Ten small bearings a year, please, for the undriven hinges of a leg brace. Each sits in a 12 mm hole through a 3 mm metal plate, which swings on a fixed steel pin 9.94 mm in diameter. With the plate's hole as centre, the plate moves between two fixed faces 4.3 mm apart, and must be kept off the face on one side; about 0.3 mm of side play should remain. The head or cheek on the other side may run close to the plate. The swing is up to 90°, about once a second. Radial load reaches 200 N when the wearer leans on an end stop. Nobody will oil it regularly, and it sits near clothing and sweat.

A slow swing under light load suits a plain bush. I choose phosphor bronze on the steel pin: it tolerates poor lubrication and doesn't rust. The pressure is 200 N / (10 × 4 mm) = 5 MPa, which is low for bronze.

It is turned and reamed from bar in one go. Before pressing, the 10 mm bore leaves 0.06 mm on the pin. The outside is 12.03 mm, a light press in the plate's 12 mm hole, with a chamfer to start it. The press closes the bore by 0.02 to 0.03 mm, so 0.03 to 0.04 mm is left on the pin, which is still enough for it to turn freely. A flange 16 mm across and 1 mm thick keeps the plate off the fixed face and gives it a bronze surface to rub on. Flange and plate together take 4 mm of the 4.3 mm gap, which leaves the 0.3 mm of play. The barrel is just as long as the plate is thick, so nothing stands out on the far side.

The part in CadQuery (millimetres):

```python
"""Hinge bush."""

import cadquery as cq

LEAD_IN = 0.3
INNER_LEVER = 3
WASHER = 1  # flange of a hinge bush
HINGE_D = 10
BUSH_D = 12

PIN_HEAD = (16, 2)

bush = (
    cq.Workplane("XY")
    .circle(PIN_HEAD[0] / 2)
    .extrude(WASHER)
    .faces(">Z")
    .workplane()
    .circle(BUSH_D / 2 + 0.015)
    .extrude(INNER_LEVER)
    .faces(">Z")
    .edges()
    .chamfer(LEAD_IN)
    .faces(">Z")
    .workplane()
    .hole(HINGE_D)
    .edges(cq.selectors.RadiusNthSelector(0))
    .chamfer(0.2)
)

result = bush
```
